The finger joints and the thumb's bending joint of a powered hand turn on steel pins. Two of these parts, one from each side, line every joint.

- The inner member is a tongue 7.5 mm wide with a 3 mm H7 hole. In the fingers a slot 4 mm wide splits it in the middle, and a spring coil of 3.7 mm inside diameter sits there, round the joint.
- The outer member is a fork with an 8.4 mm gap, pushed over the tongue after these parts are in. It must not rub on the tongue.
- The pin is hardened and ground, 1.99 mm where it runs, and is fixed in the fork.
- Motion: up to about 95 degrees to and fro, slow, greased once.
- Load: about 350 N on a finger's knuckle in use, and up to 1,000 N if someone forces the finger open, shared by two parts.
- Indoors, with no seal against dust.
- 18 in each hand, 5,400 a year.

A greased, slow joint under load suits phosphor bronze on a hardened pin. The bush is turned and reamed from bar, a quick lathe part at 5,400 a year.

Its body is 3.02 mm across, a 0.02 mm press in the hole, and 3.6 mm long. Two of them fill 7.2 of the tongue's 7.5 mm, so they bridge the slot and the spring coil sits round them with room to spare. Shorter bushes that ended at the slot would leave the coil on the bare pin.

The bore is 2.03 mm, 0.04 mm over the pin before pressing. With the flange each bush bears on 4 mm of pin: 175 N / (2 x 4 mm) is 22 MPa in use, and 500 N gives 63 MPa when forced, which a slow bronze joint bears.

The flange, 4.5 mm across and 0.4 mm thick, keeps fork and tongue apart. Two flanges make 8.3 mm in the 8.4 mm gap. Its chamfered rim leads the fork over it, and a chamfer at the other end leads the bush into its hole.

CAD program (FreeCAD, mm):

```python
"""Pivot bush."""

import FreeCAD as App
import Part
from FreeCAD import Vector

RUN_HOLE = 2.03
LEAD_IN = 0.3  # on pins, bushes and the mouths of their seats
PIVOT_BUSH = (RUN_HOLE, 3, 3.6, 4.5)  # bore, seat, length, flange
BUSH_FLANGE, BUSH_PRESS = 0.4, 0.02


def flanged_bush(bore, seat_d, length, flange):
    """The flange's chamfer leads the fork over it."""
    r = (seat_d + BUSH_PRESS) / 2
    points = [(bore / 2, -length), (r - LEAD_IN / 2, -length), (r, LEAD_IN - length), (r, 0), (flange / 2, 0), (flange / 2, BUSH_FLANGE - LEAD_IN),
              (flange / 2 - LEAD_IN, BUSH_FLANGE), (bore / 2, BUSH_FLANGE)]
    profile = Part.makePolygon([Vector(x, 0, z) for x, z in points + points[:1]])
    return Part.Face(profile).revolve(Vector(0, 0, 0), Vector(0, 0, 1), 360)


result = flanged_bush(*PIVOT_BUSH)
Part.show(result)
```
